- Holds the switch, charging port and status light of a pool robot over its sealed motor box, so that they stay with the box when the covers come off.
- Datum: the port's axis, on the box's top. x runs across the row, y along it.
- Panel face at z = 58, 2.6 mm thick, which the snap-in parts need.
- Switch at y = -21: cut-out x -7.2 to 8.2, 18.4 mm long. Its thumb wheel, 23 mm across and 3 mm thick, stands at x -12.8 to -9.8 with its axis at z = 58, and must not slide off its shaft.
- Port at y = 0: 12.2 mm hole. Light at y = 16: slot 27.1 x 5.6 mm along x.
- Cables run down to a cup at x = 21, y = -6.
- Box: pilot holes for 2.9 mm screws at x = -22.5, y = -22 and 10.
- Room: a deck opening x ±17.7, y -36.7 to 24.2, at z 49 to 52; a cover at z = 58.4.
- Load: a plug pushed in with 30 N. Wet, chlorinated. 20,000 a year.

Three controls at one height, with cables leaving toward +x, suggest a bracket that is open on that side. A panel of 33 x 58.5 mm stands on a back wall 2.2 mm thick, with a short web at each end. The front stays free, so the cables bend straight to their cup.

It is moulded in ASA. The sides spread by 1 degree toward the foot, and one core fills the room under the panel, so the tool needs no slides.

The foot reaches out behind the back wall, where a screwdriver passes beside the panel. It is 3.6 mm thick and takes two screws.

The wheel's slot leaves 0.3 mm beside the wheel, and its edge keeps the wheel on the shaft.

A plug's 30 N acts 13 mm from the slots' ends, where 29 mm of panel is left: 390 / (29 x 2.6² / 6) = 12 MPa, which ASA bears easily.

The model, in CadQuery:

```python
"""Control carrier. Stands on the motor box, so that switch, port and light stay with it and with their leads.

Drawn at its place in the robot: the datum, the port's axis on the box's top, is at x = 0, y = -84, z = 141.
"""

import math
import cadquery as cq

WALL = 2.6  # large mouldings
THIN = 2.2  # small mouldings, lips and bosses
DRAFT = 1.0
SWITCH_Y = -105
PORT_Y = -84
LIGHT_Y = -68
WHEEL_X = -12.8
WHEEL_D = 23
CARRIER_TOP, CARRIER_X, CARRIER_Y, CARRIER_WEB, CARRIER_FOOT = 199, 16.5, (-119.5, -61), -9.5, -27  # holds the controls under the cover
CARRIER_SCREWS, CARRIER_FOOT_T = [(-22.5, -106), (-22.5, -74)], 3.6
BOX_TOP = 141


def lean(height, degrees=DRAFT):
    return abs(height) * math.tan(math.radians(degrees))


def pad(x0, x1, y0, y1, z, top, r=0):
    """A block on the box's top that has these sides at z and narrows toward its top."""
    grow = lean(z - BOX_TOP)
    outline = cq.Sketch().rect(x1 - x0 + 2 * grow, y1 - y0 + 2 * grow)
    if r:
        outline = outline.vertices().fillet(r + grow)
    return (
        cq.Workplane("XY", origin=((x0 + x1) / 2, (y0 + y1) / 2, BOX_TOP))
        .placeSketch(outline)
        .extrude(top - BOX_TOP, taper=DRAFT)
    )


def carrier_room():
    """What is left open under the carrier's plate: between its webs, and in front of them for the leads."""
    (y0, y1), under = CARRIER_Y, CARRIER_TOP - WALL
    between = pad(THIN - CARRIER_X, 0, y0 + THIN, y1 - THIN, under, under)
    return between.union(pad(CARRIER_WEB, 80, y0 - 40, y1 + 40, under, under))


(y0, y1), depth = CARRIER_Y, WALL + 0.5
foot_top = BOX_TOP + CARRIER_FOOT_T
slot_x0, slot_x1 = WHEEL_X - 0.3, -7

screw_holes = (
    cq.Workplane("XY", origin=(0, 0, BOX_TOP))
    .pushPoints(CARRIER_SCREWS)
    .circle(3.4 / 2 - lean(CARRIER_FOOT_T))
    .extrude(CARRIER_FOOT_T, taper=-DRAFT)
)

carrier = (
    pad(-CARRIER_X, CARRIER_X, y0, y1, CARRIER_TOP, CARRIER_TOP, 2)
    .union(pad(CARRIER_FOOT, -CARRIER_X, y0 + 2, y1 - 2, BOX_TOP, foot_top, 1))
    .cut(carrier_room())
    .copyWorkplane(cq.Workplane("XY", origin=(0, 0, CARRIER_TOP)))
    # switch; the edge of the slot keeps its wheel on
    .moveTo(0.5, SWITCH_Y)
    .rect(15.4, 18.4)
    .cutBlind(-depth)
    .moveTo((slot_x0 + slot_x1) / 2, SWITCH_Y)
    .rect(slot_x1 - slot_x0, WHEEL_D + 2 * (0.3 + 0.2))
    .cutBlind(-depth)
    # M12 charging socket
    .moveTo(0, PORT_Y)
    .circle(12.2 / 2)
    .cutBlind(-depth)
    # status light
    .moveTo(0, LIGHT_Y)
    .slot2D(21.5 + 5.6, 5.6)
    .cutBlind(-depth)
    .cut(screw_holes)
)

result = carrier
```
